The gripping frame of our vacuum lifter needs its two main long members, 600 a year. Sizes are from the middle of the member's length.

- A 10 mm centre plate, 384 mm square, lies centred on top and hangs the whole frame.
- Cross tubes, 60 x 60 mm, butt against the inner side at 170 and 410 mm each way. At the middle, a 10 mm rib meets the inner side and a 60 x 60 mm pad arm the outer side.
- At each end a 50 x 50 mm tube, which carries a crossbar, must slide out by up to 380 mm. Closed, the crossbar's near side is at 620 mm. A vertical 10 mm bolt at 560 mm locks it.
- A vacuum manifold with two M4 x 25 screws, 44 mm apart, goes on the outer side, centred at 150 mm. It is 21 mm thick.

In normal use each end carries 1.5 kN at up to 1,030 mm. If half the grip fails, one end may have to hold 5.1 kN there.

The sliding tube decides the section. A 60 x 60 x 4 mm hollow section is 52 mm inside, which leaves 1 mm each side round the 50 mm slide. It also matches the cross tubes for welding. The tube's own weld seam can stand over 1 mm high inside and jam the slide, so I specify tube with the inner seam removed.

The member is 1,230 mm long, so that each end stays 5 mm clear of the closed crossbar. At 1,240 mm its ends would be level with the crossbar's near side, but the crossbar couldn't close: the fillet weld between slide and crossbar, about 4 mm high, would stop it some 3 mm short, and the locking bolt, with under 1 mm of play, wouldn't go in. The 5 mm clears that weld by 1 mm, even where the slide lies against the tube's wall.

Bending peaks at the edge of the centre plate, 192 mm out. Normal load gives 1.5 kN x 838 mm = 1.26 kN m, about 87 MPa. With half the grip lost it is 4.3 kN m and about 295 MPa, still under the 355 MPa yield of S355, which is acceptable for an emergency.

Vertical 10.5 mm holes at 560 mm each way take the locking bolts. The manifold's screws reach 4 mm past it, just the wall, so two M4 threads are tapped straight into the outer side.

The part in build123d (millimetres):

```python
"""Frame rail."""

from build123d import *

TUBE = 60
TUBE_T = 4
CROSSBAR_Y = 650
WELD_ROOM = 5  # at each end, for the 4 mm weld between slide and crossbar
SLIDE_PIN_Y = 560
MANIFOLD_Y, MANIFOLD_HOLES = 150, 44
DOWN = (Align.CENTER, Align.CENTER, Align.MAX)
SIDES = (-1, 1)


def across(point, y, toward):
    """Lays a round piece across the rail at point (x, z), its axis pointing to +y, the outer side (1), or to -y (-1)."""
    return Pos(point[0], y, point[1]) * Rot(-90 * toward, 0, 0)


def box_section(w, h, wall):
    """Cold-formed hollow section, EN 10219."""
    with BuildSketch(mode=Mode.PRIVATE) as section:
        RectangleRounded(w, h, 2 * wall)
        RectangleRounded(w - 2 * wall, h - 2 * wall, wall, mode=Mode.SUBTRACT)
    return section.sketch


def drilled(d, depth, *places):
    """Drills the open part down the z axis of each place."""
    with Locations(*places):
        Cylinder(d / 2, depth, align=DOWN, mode=Mode.SUBTRACT)


def box_tube(w, h, wall, length):
    """A sawn length along x, from 0."""
    with BuildPart(mode=Mode.PRIVATE) as tube:
        with BuildSketch(Plane.YZ):
            add(box_section(w, h, wall))
        extrude(amount=length)
    return tube.part


FRAME_RAIL_HALF = CROSSBAR_Y - TUBE / 2 - WELD_ROOM

with BuildPart() as rail:
    with Locations((-FRAME_RAIL_HALF, 0, 0)):
        add(box_tube(TUBE, TUBE, TUBE_T, 2 * FRAME_RAIL_HALF))  # inner seam removed, as the slide runs inside
    drilled(10.5, TUBE, *[Pos(s * SLIDE_PIN_Y, 0, TUBE / 2) for s in SIDES])
    drilled(4, TUBE_T, *[across((MANIFOLD_Y + s * MANIFOLD_HOLES / 2, 0), TUBE / 2, 1) for s in SIDES])

result = rail.part
```
